Job: keep a loose 12 mm steel ball in place under a small robot while it rolls in any direction. Two per robot, 6,000 a year.

Take the ball's centre as datum. The floor is 6 mm below it. A separate seat above takes the robot's weight; its flat underside is 7.3 mm above the datum, and a ring on it, 12.5 mm in diameter, reaches 2.4 mm down round the ball. Two 2.2 mm tapping screws come down through the seat, 8.5 mm to either side of the datum, and reach up to 6.8 mm below its underside.

This part sees only the ball's sideways drag, about 1 N, and knocks. The ball must not drop out when the robot is lifted. It runs dry, on indoor floors.

The ball goes in from above and has to stay in below, so the room for it is a sphere of 12.5 mm that ends in a 10.6 mm mouth. The mouth lies 3.3 mm below the ball's centre and lets 2.7 mm of ball show. Above the centre the room opens slightly to the top, which gives the seat's ring its place.

I mould it in acetal, which slides on steel without oil. The room narrows only downward, so one core forms it and draws out upward. Two windows, 2.8 mm wide, are open to the top so that the same core makes them, and the mould needs no slides.

Two ears of 4.8 mm carry the screws in 1.8 mm pilot holes, into which the 2.2 mm screws cut their own thread. The wall round the ball is about 1.3 mm and thins to 0.6 mm at the mouth. The outside has 1 degree of draft.

The model, in CadQuery:

```python
"""Castor cup."""

import math
import cadquery as cq

DRAFT = math.tan(math.radians(1))
BALL_D, BALL_PLAY = 12, 0.25
CUP_D, CUP_TOP, CUP_MOUTH, CUP_LIP_D = 15.4, 7.3, -3.3, 11.8
CASTOR_PITCH, CASTOR_EAR_D, CASTOR_PILOT = 17, 4.8, 1.8
CASTOR_TURN = 45  # between ears and windows
WINDOW_W, WINDOW_Z = 2.8, 2.6  # open to the cup's top


def castor_plan(plane, less=0):
    r, ear, reach = CUP_D / 2 - less, CASTOR_EAR_D / 2 - less, CASTOR_PITCH / 2
    c = (r - ear) / reach
    s = math.sqrt(1 - c * c)
    return (
        plane.moveTo(reach + ear * c, -ear * s)
        .threePointArc((reach + ear, 0), (reach + ear * c, ear * s))
        .lineTo(r * c, r * s)
        .threePointArc((0, r), (-r * c, r * s))
        .lineTo(-reach - ear * c, ear * s)
        .threePointArc((-reach - ear, 0), (-reach - ear * c, -ear * s))
        .lineTo(-r * c, -r * s)
        .threePointArc((0, -r), (r * c, -r * s))
        .close()
    )


def castor_windows():
    half, lean = WINDOW_W / 2, 3 * DRAFT * (CUP_TOP - WINDOW_Z)
    return (
        cq.Workplane("YZ")
        .polyline([(-half, WINDOW_Z), (half, WINDOW_Z), (half + lean, CUP_TOP), (-half - lean, CUP_TOP)])
        .close()
        .extrude(CUP_D, both=True)
    )


inside, lean = BALL_D / 2 + BALL_PLAY, DRAFT * CUP_TOP

body = castor_plan(cq.Workplane("XY"), lean).workplane(offset=CUP_TOP)
body = castor_plan(body).loft(combine=False).rotate((0, 0, 0), (0, 0, 1), CASTOR_TURN)

bowl = (
    cq.Workplane("XZ")
    .moveTo(CUP_D / 2 - lean, 0)
    .lineTo(0, 0)
    .lineTo(0, CUP_MOUTH)
    .lineTo(CUP_LIP_D / 2, CUP_MOUTH)
    .threePointArc((CUP_D / 2 - 0.6, CUP_MOUTH / 2), (CUP_D / 2 - lean, 0))
    .close()
    .revolve(360, (0, 0), (0, 1))
)

pilots = (
    cq.Workplane("XY")
    .polarArray(CASTOR_PITCH / 2, CASTOR_TURN, 360, 2)
    .circle(CASTOR_PILOT / 2)
    .extrude(CUP_TOP)
)

cup = (
    body.union(bowl)
    .cut(cq.Workplane("XY").sphere(inside))  # the mouth is narrower than the ball
    .cut(cq.Workplane(obj=cq.Solid.makeCone(inside, inside + lean, CUP_TOP)))
    .cut(pilots)
    .cut(castor_windows())
)

result = cup
```
